In a robot's elbow, a crossed roller bearing of 70 x 100 x 13 mm sits in an aluminium housing of Ø122, and its outer ring must be held down in its seat. The bearing's width may be up to 0.12 mm under size; at full width the ring stands 0.15 mm proud of the housing. The next link's face turns 5 mm in front of the ring and must not be touched. The part also carries a lip seal of 80 x 90 x 3, concentric with the bearing. Plugging in a vehicle can put 140 N on the joint from 618 mm away, tilting it with 87 N·m. The arm works outdoors. Make 50 a year.

The ring must be clamped, not merely covered. Laid on, the plate therefore touches only the bearing and stays off the housing by 0.15 mm, or 0.03 mm with the narrowest bearing. Some 0.2 kN a screw then bends its rim down onto the housing, and of any further pull the bearing takes about half, which still clamps it.

It is a flat ring, Ø122 outside and 4 mm thick, which leaves 1 mm to the turning link. The bore is Ø90 for the seal and overlaps the bearing's outer ring by 5 mm all round. Eight M4 screws on Ø111 hold it. At 87 N·m the worst one sees 4 x 87 / (8 x 0.111) = 0.4 kN, a small part of its preload. Their heads are countersunk, because nothing may stand into that last millimetre.

A plate this thin, bent over the bearing's edge by its screws, wants a strong alloy, so it is 7075-T6. It is turned, parted off and faced, then drilled. Bare 7075 pits outdoors, so last of all it is anodised 0.02 mm thick, and the film's pores are sealed. The film closes the bore by up to 0.02 mm, so the seal's Ø90 is turned that much wider and measured after anodising.

The part in build123d (millimetres):

```python
"""Outer plate 32. z = 0 on the next link's face, and z runs from there toward the bearing."""

import math
from dataclasses import dataclass
from functools import cache
from build123d import *

CLEARANCE = {3: 3.4, 4: 4.5, 5: 5.5, 6: 6.6, 8: 9.0, 10: 11.0}
SUNK_HEAD = 2.24  # ISO 10642 head, times the thread
RING_GRIP = 0.02
PLATE_T = 5
PLATE_SET_BACK = 1
BALL_W = 7
BALL_LIP = 1.5
SPLINE_SCREWS = 12
CUP_SCREWS = 8
STANDOFF_L = 8
BOARD_T = 1.6
READ_HEAD_T = 2.2
READ_GAP = 0.5
SPRING_ROOM = 1
TIE_BACK = 22
TIE_BAND = (2.5, 1)


@dataclass(frozen=True)
class Plug:
    """A side-entry socket with its plug in it. It faces a board's middle; back and tail are measured from the rim."""
    name: str
    sold_as: str
    back: float
    tail: float
    width: float
    height: float
    grams: float
    pins: tuple = ()  # where they go through the board, across the socket
    pin_hole: float = 1.9


POWER_PLUG = Plug("Power plug", "XT30 socket and plug, keyed, 15 A, 30 A peak", 3, 25, 10.2, 5.2, 3, (-2.5, 2.5))
LARGE_MOTOR_PLUG = Plug("Phase plug large", "latching power socket and plug, pitch 4, three poles, keyed, 40 A", 2, 21, 17, 5.6, 6, (-4, 0, 4), 2.2)
LARGE_BUS_PLUG = Plug("Bus plug large", "latching crimp socket and plug, pitch 1.5, ten poles, 3 A", 3, 11, 18.8, 2, 0.6)
BRAKE_PLUG = Plug("Coil plug", "latching crimp socket and plug, pitch 1.5, two poles, 3 A", 3, 11, 6.8, 2, 0.2)


@dataclass(frozen=True)
class Rear:
    """Encoders and board, shared by drives of like size."""
    name: str
    output_ring_d: float
    motor_ring_d: float
    board_d: float
    board_bore: float
    board_pcd: float
    first_hole: float
    head_angle: float
    notch_w: float
    board_notch: tuple  # the radius that it reaches, its width
    core_d: float  # of the 48 V cores that leave the board
    phases: tuple  # angles of the three half bridges
    plug_angles: tuple
    motor_plug: Plug
    bus_plug: Plug

    @property
    def sockets(self):
        """Each socket's plug and angle."""
        plugs = {"motor": self.motor_plug, "power out": POWER_PLUG, "bus out": self.bus_plug, "bus in": self.bus_plug, "power in": POWER_PLUG, "brake": BRAKE_PLUG}
        return {socket: (plug, angle) for (socket, plug), angle in zip(plugs.items(), self.plug_angles)}

    def socket_frame(self, socket):
        """On the board's top at its rim, x outward."""
        return Rot(0, 0, self.sockets[socket][1]) * Pos(self.board_d / 2, 0, BOARD_T)

    @property
    def read_heads(self):
        """Where the output ring and the motor ring are read."""
        return [polar(d - 3, 1, self.head_angle)[0] for d in (self.output_ring_d, self.motor_ring_d)]

    @property
    def board_holes(self):
        return polar(self.board_pcd, 3, self.first_hole)

    @property
    def tie_holes(self):
        return [tuple((self.socket_frame(socket) * Pos(-TIE_BACK, side * (POWER_PLUG.width + TIE_BAND[1]) / 2)).position)[:2]
                for socket in ("power in", "power out") for side in (-1, 1)]


@dataclass(frozen=True)
class Size:
    """One size of joint drive."""
    name: str
    ratio: int
    rated: int
    peak: int
    spline: tuple  # circular spline: outside, width, bolt circle, thread
    cup: tuple  # flexspline: pitch circle, length below the spline, room in the housing
    boss: tuple  # its boss: outside, bore, bolt circle, thickness, thread
    roller: tuple  # crossed roller bearing: bore, outside, width
    shoulder_t: float  # of the flange behind its inner ring, which bears the output screws' whole preload
    plate: tuple  # outer bearing plate: outside, bolt circle, thread, screws, their grip
    out: tuple  # output face: pilot, bolt circle, thread, screws
    inner_d: float
    tube: tuple  # central tube: outside, bore
    shaft: tuple  # motor shaft: bore, bearing seat, bearing outside
    stator: tuple  # outside, bore, stack, end winding, bare rim
    rotor_bore: float
    nest: float  # how far the bearing bosses reach into wave generator and brake
    through_hole: float
    screw_l: tuple  # spline screws, cup screws, plate screws
    brake: tuple  # outside, bolt circle, length, depth of its disc
    rear: Rear

    @property
    def z_shoulder(self):
        return PLATE_T + self.roller[2]

    @property
    def z_boss(self):
        return self.z_shoulder + self.shoulder_t

    @property
    def z_seat(self):
        return self.z_boss + self.cup[1]

    @property
    def z_motor(self):
        return self.z_seat + self.spline[1]

    @property
    def end_wall(self):
        return BALL_W + BALL_LIP - self.nest

    @property
    def z_floor(self):
        return self.z_motor + self.end_wall

    @property
    def z_stack(self):
        return self.z_floor + 1 + self.stator[3]

    @property
    def z_shield(self):
        return self.z_stack + self.stator[2] + self.stator[3] + 1

    @property
    def z_brake(self):
        return self.z_shield + self.end_wall

    @property
    def z_encoder(self):
        return self.z_brake + self.brake[2]

    @property
    def z_board(self):
        return self.z_encoder + STANDOFF_L

    @property
    def z_track(self):
        return self.z_board - READ_HEAD_T - READ_GAP

    @property
    def z_motor_ring(self):
        return self.z_encoder + 0.3

    @property
    def z_shaft_end(self):
        return self.z_encoder + 2.7

    @property
    def z_output_ring(self):
        return self.z_shaft_end + 0.4

    @property
    def rear_nest(self):
        return self.nest + SPRING_ROOM

    @property
    def brake_holes(self):
        return polar(self.brake[1], 3, self.rear.first_hole - 60)

    @property
    def clock_pins(self):
        """One clocks spline and motor housing to the joint's housing, the other the end shield."""
        return polar(self.spline[2], 2, 90)

    @property
    def hub_d(self):
        return self.shaft[1] - 1

    @property
    def ball_seat(self):
        return self.shaft[1] + RING_GRIP / 2  # k5

    @property
    def seal_d(self):
        return self.inner_d + 10

    @property
    def out_holes(self):
        return polar(self.out[1], self.out[3], 180 / self.out[3])

    @property
    def dowel(self):
        return [(self.out[1] / 2 + 1.25, 0)]

    @property
    def plate_holes(self):
        return polar(self.plate[1], self.plate[3], 180 / self.plate[3])

    @property
    def spline_holes(self):
        return polar(self.spline[2], SPLINE_SCREWS, 180 / SPLINE_SCREWS)

    @property
    def cup_holes(self):
        return polar(self.boss[2], CUP_SCREWS)


LARGE = Rear("large", output_ring_d=41, motor_ring_d=56, board_d=92, board_bore=26, board_pcd=68, first_hole=90, head_angle=232, notch_w=14, board_notch=(35, 16),
             core_d=2.8, phases=(22, 46, 70), plug_angles=(116, 154, 185, 235, 270, 306), motor_plug=LARGE_MOTOR_PLUG, bus_plug=LARGE_BUS_PLUG)
SIZE_32 = Size("32", 120, 178, 459, spline=(110, 14, 100, 5), cup=(81.3, 23.8, 89), boss=(52, 26, 40, 6.8, 8), roller=(70, 100, 13), shoulder_t=3,
               plate=(122, 111, 4, 8, 4), out=(30, 58, 6, 8), inner_d=80, tube=(22, 19), shaft=(24, 30, 42), stator=(85, 63, 23, 5.5, 2.2),
               rotor_bore=51, nest=3.5, through_hole=5.8, screw_l=(70, 20, 12), brake=(76, 68, 13, 1.7), rear=LARGE)
FLIP = Rot(180, 0, 0)


def half_section(*corners):
    """A half section to revolve about Z, from corners (diameter, z) or (diameter, z, chamfer)."""
    spots = [Vector(c[0] / 2, c[1]) for c in corners]
    points = []
    for k, corner in enumerate(corners):
        if len(corner) > 2:
            points += [spots[k] + (spots[n % len(spots)] - spots[k]).normalized() * corner[2] for n in (k - 1, k + 1)]
        else:
            points.append(spots[k])
    with BuildSketch(Plane.XZ) as half:
        Polygon(*points, align=None)
    return half.sketch


def ring_section(bore, outside, low, high, edge=0.3):
    return half_section((bore, low, edge), (outside, low, edge), (outside, high, edge), (bore, high, edge))


def polar(pcd, count, start=0):
    return [(pcd / 2 * math.cos(a), pcd / 2 * math.sin(a)) for a in (math.radians(start + 360 * k / count) for k in range(count))]


def facing_down(points, z):
    return [Pos(x, y, z) * FLIP for x, y in points]


def cut_hole(places, *steps):
    """Cuts a hole of steps (diameter, depth) below each place."""
    cutter = Solid.revolve(half_section((0, 0), *((d, -depth) for d, depth in steps), (0, -steps[-1][1])).face(), 360, Axis.Z)
    with Locations(*places):
        add(cutter, mode=Mode.SUBTRACT)


def countersink(places, m, depth):
    cut_hole(places, (SUNK_HEAD * m, 0), (CLEARANCE[m], (SUNK_HEAD * m - CLEARANCE[m]) / 2), (CLEARANCE[m], depth))


@cache
def make_outer_plate(size):
    """Anodised all over, 0.02 thick; its sizes hold over the film."""
    with BuildPart() as plate:
        revolve(ring_section(size.seal_d, size.plate[0], PLATE_SET_BACK, PLATE_T), Axis.Z)
        countersink(facing_down(size.plate_holes, PLATE_SET_BACK), size.plate[2], PLATE_T)
    return plate.part


result = make_outer_plate(SIZE_32)
```
